- Closes the lower end of a piston pump for tomato sauce and holds its two one-way valves. Datum: where the barrel's axis meets the head; x to the right, z up.
- The barrel (70 mm outside, 63 mm bore) rises to the left at 30° and enters 6 mm. Four M8 rods on a 66 mm square around it pull the pump together.
- Inlet block: a flat face at z = -48, port at x = 50, M6 screws at (30, -16) and (70, 16) in x and y.
- Outlet pipe: M26 × 1.5, upright at x = 50, shoulder at z = 37.
- Valves: silicone, flange 24 × 2 mm, body 15 mm across and 18 mm long; flow is upwards.
- A wall 42.5 mm in front takes M6 screws at (25, -15) and (68, 15) in x and z.
- 3 bar when blocked; air must escape.
- Sauce, rinse water, 2 to 40 °C; 300 a year.

The barrel leans and both valves stand upright, so one face must be slanted. I saw the head from 85 mm square acetal bar with one end cut at 30° to the upright. The barrel's seat, its passage and the rods' threads are then square to that face, and the valves' port is drilled upright.

The seat is 70.2 mm wide and 6 mm deep, with a groove for a face O-ring in its floor. A 14 mm passage leaves the barrel 18 mm above its axis, in the upper part of the bore. Air gathers under the piston, and leaves this way when the piston comes right down to the head. The passage meets the upright port at x = 50.

The lower valve lies in a 23.8 mm seat, 1.6 mm deep. Its 2 mm flange is squeezed by 0.4 mm and seals without a further ring. The upper one sits 14 mm down, under the outlet's thread.

At 3 bar the barrel's end pushes with about 1 kN, or 260 N a rod. The M8 threads are 19.5 mm deep, ample in acetal, which also suits food and takes up little water.

CAD program (FreeCAD, mm):

```python
"""Pump head."""

import math
import FreeCAD as App
import Part
from FreeCAD import Vector

FACE_GROOVE = (2.7, 1.4)
BLOCK_W, PUMP_LEAN = 85, 30
BARREL_D = 70
BARREL = (-6, 164)
ROD_PITCH = 66
ROD_STUD = 18
HEAD_RIGHT, PORT_X, PORT_D, CROSS_UP = 80, 50, 14, 18
HEAD_TOP = BLOCK_W / 2 * math.cos(math.radians(PUMP_LEAN))
HEAD_BOTTOM = HEAD_TOP - BLOCK_W
HEAD_SCREWS, RISER_THREAD, RISER_SEAT = [(25, -15), (68, 15)], (26, 1.5, 11), 14
VALVE_FLANGE = (24, 2)
VALVE_SQUEEZE = 0.4
VALVE_POCKET = (18, 24)
VALVE_SEAT = 23.8
INLET_BOLT = (20, 16)
PITCH = {2: 0.4, 3: 0.5, 4: 0.7, 5: 0.8, 6: 1, 8: 1.25}
ROD_HOLES = [(i * ROD_PITCH / 2, j * ROD_PITCH / 2) for i in (-1, 1) for j in (-1, 1)]
UP = App.Rotation()
DOWN = App.Rotation(Vector(1, 0, 0), 180)
FRONT = App.Rotation(Vector(1, 0, 0), 90)

PUMP_AXIS = App.Placement(Vector(0, 0, 0), App.Rotation(Vector(0, 1, 0), PUMP_LEAN - 90))
INLET_BOLTS = [(PORT_X + i * INLET_BOLT[0], i * INLET_BOLT[1]) for i in (-1, 1)]


def pos(x, y, z):
    return App.Placement(Vector(x, y, z), UP)


def holes(shape, places, d, depth):
    """Holes that go down from each place."""
    for place in places:
        drill = Part.makeCylinder(d / 2, depth)
        drill.Placement = place * pos(0, 0, -depth)
        shape = shape.cut(drill)
    return shape


def tapped(shape, places, d, depth, pitch=None):
    """Blind threads, with their tap drill 2.5 pitches deeper."""
    pitch = pitch or PITCH[d]
    shape = holes(shape, places, d, depth)
    return holes(shape, places, round(d - pitch, 1), depth + 2.5 * pitch)


def on_top(points, z=0):
    return [pos(x, y, z) for x, y in points]


def on_bottom(points, z=0):
    return [App.Placement(Vector(x, y, z), DOWN) for x, y in points]


def on_front(points, y=0):
    return [App.Placement(Vector(x, y, z), FRONT) for x, z in points]


BARREL_SEAL = 64
BARREL_SEAL_D = BARREL_SEAL + 2


def face_groove(place, d):
    width, depth = FACE_GROOVE
    ring = Part.makeCylinder((d + width) / 2, depth).cut(Part.makeCylinder((d - width) / 2, depth))
    return ring.transformed((place * pos(0, 0, -depth)).toMatrix())


HEAD_SECTION = [(HEAD_TOP * math.tan(math.radians(PUMP_LEAN)), HEAD_TOP), (HEAD_BOTTOM * math.tan(math.radians(PUMP_LEAN)), HEAD_BOTTOM), (HEAD_RIGHT, HEAD_BOTTOM), (HEAD_RIGHT, HEAD_TOP)]
CROSS_DEEP = (PORT_X - CROSS_UP * math.sin(math.radians(PUMP_LEAN))) / math.cos(math.radians(PUMP_LEAN))

top, bottom = on_top([(PORT_X, 0)], HEAD_TOP), on_bottom([(PORT_X, 0)], HEAD_BOTTOM)
section = [Vector(x, -BLOCK_W / 2, z) for x, z in HEAD_SECTION]
head = Part.Face(Part.makePolygon(section + section[:1])).extrude(Vector(0, BLOCK_W, 0))
head = holes(head, [PUMP_AXIS], BARREL_D + 0.2, -BARREL[0])
head = head.cut(face_groove(PUMP_AXIS * pos(0, 0, BARREL[0]), BARREL_SEAL_D))
head = holes(head, [PUMP_AXIS * pos(CROSS_UP, 0, 0)], PORT_D, CROSS_DEEP)
head = tapped(head, [PUMP_AXIS * p for p in on_top(ROD_HOLES)], 8, ROD_STUD + 1.5)
head = holes(head, top, PORT_D, HEAD_TOP - HEAD_BOTTOM)
head = holes(head, top, RISER_THREAD[0] - RISER_THREAD[1], RISER_SEAT)
head = holes(head, top, RISER_THREAD[0], RISER_THREAD[2])
head = holes(head, bottom, *VALVE_POCKET)
head = holes(head, bottom, VALVE_SEAT, VALVE_FLANGE[1] - VALVE_SQUEEZE)
head = tapped(head, on_bottom(INLET_BOLTS, HEAD_BOTTOM), 6, 17)
head = tapped(head, on_front(HEAD_SCREWS, -BLOCK_W / 2), 6, 15)

result = head.removeSplitter()
Part.show(result)
```
